Ten a year: the last link of a prosthetic middle finger, where both of its lines end. Datum is its hinge pin, 3 mm thick and fixed in the fork of the link before.

That fork is 15.5 mm across with a 7.6 mm gap. Its floor lies 6.7 mm behind the pin, and its cheeks reach 6.4 mm past it, 6.6 mm on the back. This link swings 70° palmward and must stop at straight. Lines of 0.8 mm pass the pin in the middle of the gap, 3 mm to the palm side and 2.8 mm to the back.

A removable cap, 15.5 mm across, meets the link 12 mm beyond the pin. Two 2 mm dowels, 4 mm left and right of centre, stand 3 mm deep in this link. Under the cap the lines are knotted 2.6 mm either side of centre: the palm-side one, pulling 95 N, over a 4 mm washer, the other over a 4 mm spring, 7.2 mm long, of which the cap houses 4.2. A fingertip knock puts 1.55 N m backward on the hinge.

Two things load this link: a knot that pulls on its end face, and a knock that bends it back. It is printed solid in ABS, lying down, with its layers along the finger.

A 7 mm tongue fills the fork with 0.3 mm free on each side, and its drilled 3.2 mm hole turns on the pin. The tongue's nose is round on the palm side for the swing. On the back it ends in a flat that lands on the fork's floor at straight.

A 2.4 mm slot lets both lines through the tongue. A thin hub is left round the pin hole, so the opening line keeps its lever as the joint bends, and 1.4 mm of roof closes the slot on the back.

At the end face the washer bridges a 2.4 x 2.2 mm opening. It bears on about 7.3 mm², so 95 N gives 13 MPa. Beside it, a 4.4 mm pocket sinks the spring by the 3 mm that the cap does not house. Dowel holes are 2.3 mm, for glue.

CAD program (CadQuery, mm):

```python
"""Middle end link. It stands on the face that meets the cap, at z = 0; its hinge pin lies above at z = 12, and the palm side is toward +y."""

import math
import cadquery as cq

d, tongue, reach, flex = 15.5, 7, 6.4, 70  # link diameter, tongue width, nose beyond the pin, travel
close_lever, open_lever = 3, 2.8  # the two lines' levers
length = 12  # from the face that meets the removable cap to the pin
PLAY = 0.3
SEAM_EDGE = 0.3
TONGUE_HOLE = 3.2
LAND, LAND_RISE = 0.6, 0.2  # the heel stops its hinge at straight on a flat land, from this share of its reach outward
LINE_D, CHANNEL_D, LINE_SLOT, ROOF, LIP_R = 0.8, 2.2, 2.4, 1.4, 3.5  # tendon, its channel, its slot in a tongue, the wall over that slot, a channel's rounded mouth
DOWEL_L = 6
DOWEL_HOLE = 2.3
DOWEL_X = 4
POCKET_D = 4.4
SPRING_SEAT = 3

side_view = cq.Plane.named("YZ", origin=(0, 0, length))
floor = -reach - PLAY
seam_track = d / 6  # where the lines' knots lie, either side of the middle


def nose_waste():
    """What comes off round a tongue: square on the back, where a land stops the hinge at straight, and round on the palm side."""
    land = reach + LAND_RISE
    mitre = math.tan(math.radians(flex / 2 + 2))
    return (
        cq.Workplane(side_view)
        .moveTo(0, reach)
        .threePointArc((reach * math.sqrt(0.5), reach * math.sqrt(0.5)), (reach, 0))
        .lineTo(reach, -reach * mitre)
        .lineTo(d, -d * mitre)
        .lineTo(d, d)
        .lineTo(-d, d)
        .lineTo(-d, land)
        .lineTo(-LAND * reach, land)
        .lineTo(LAND_RISE - LAND * reach, reach)
        .close()
        .extrude(d, both=True)
    )


def shoulder_waste():
    """What comes off where the other link's nose turns."""
    x = (tongue + d) / 2
    return (
        cq.Workplane("XY", origin=(0, 0, length + floor))
        .pushPoints([(-x, 0), (x, 0)])
        .rect(d, 2 * d)
        .extrude(2 * d)
    )


def line_slot():
    """The opening line's part of the slot in a tongue."""
    back = ROOF - d / 2
    return (
        cq.Workplane(side_view)
        .moveTo(back, floor)
        .rect(close_lever - back, d + 1, centered=False)
        .extrude(LINE_SLOT / 2, both=True)
    )


def closing_way():
    """The closing line's passage, whose outer wall runs from the seam onto its lip without a step. A hub stays round the pin."""
    start = seam_track + CHANNEL_D / 2
    inner = start - CHANNEL_D
    y, z = close_lever + LINE_D / 2 + LIP_R, floor  # the lip's centre
    run = math.hypot(y - start, z + length)
    head = math.atan2(z + length, y - start) + math.asin(LIP_R / run)
    past = inner + (length - reach) / math.tan(head)
    passage = (
        cq.Workplane(side_view)
        .moveTo(y - LIP_R * math.sin(head), z + LIP_R * math.cos(head))
        .threePointArc(
            (y - LIP_R * math.sin(head / 2), z + LIP_R * math.cos(head / 2)),
            (y, z + LIP_R),
        )
        .lineTo(d, z + LIP_R)
        .lineTo(d, d)
        .lineTo(past, d)
        .lineTo(past, -reach)
        .lineTo(inner, -length)
        .lineTo(start, -length)
        .close()
        .extrude(LINE_SLOT / 2, both=True)
    )
    close_r, open_r = close_lever - LINE_D / 2, open_lever - LINE_D / 2
    hub = (
        cq.Workplane(side_view)
        .moveTo(0, open_r)
        .threePointArc((-open_r, 0), (0, -open_r))
        .threePointArc((close_r, 0), (0, open_r))
        .close()
        .extrude(LINE_SLOT / 2, both=True)
    )
    return passage.union(line_slot()).cut(hub)


def opening_way():
    """The opening line's channel, from its knot to the slot."""
    start = cq.Vector(0, -seam_track, 0)
    end = cq.Vector(0, -open_lever, length - reach)
    return (
        cq.Workplane(cq.Plane(origin=start, xDir=(1, 0, 0), normal=end - start))
        .circle(CHANNEL_D / 2)
        .extrude((end - start).Length, both=True)
    )


pocket = cq.Workplane("XY").center(0, -seam_track).circle(POCKET_D / 2).extrude(SPRING_SEAT)
dowels = (
    cq.Workplane("XY")
    .pushPoints([(-DOWEL_X, 0), (DOWEL_X, 0)])
    .circle(DOWEL_HOLE / 2)
    .extrude(DOWEL_L / 2 + 0.2)
)
pin_hole = cq.Workplane(side_view).circle(TONGUE_HOLE / 2).extrude(d, both=True)

result = (
    cq.Workplane("XY")
    .circle(d / 2)
    .extrude(length + reach + 1)
    .faces("<Z")
    .chamfer(SEAM_EDGE)
    .cut(nose_waste())
    .cut(shoulder_waste())
    .cut(closing_way())
    .cut(opening_way())
    .cut(pocket)
    .cut(dowels)
    .cut(pin_hole)
)
```
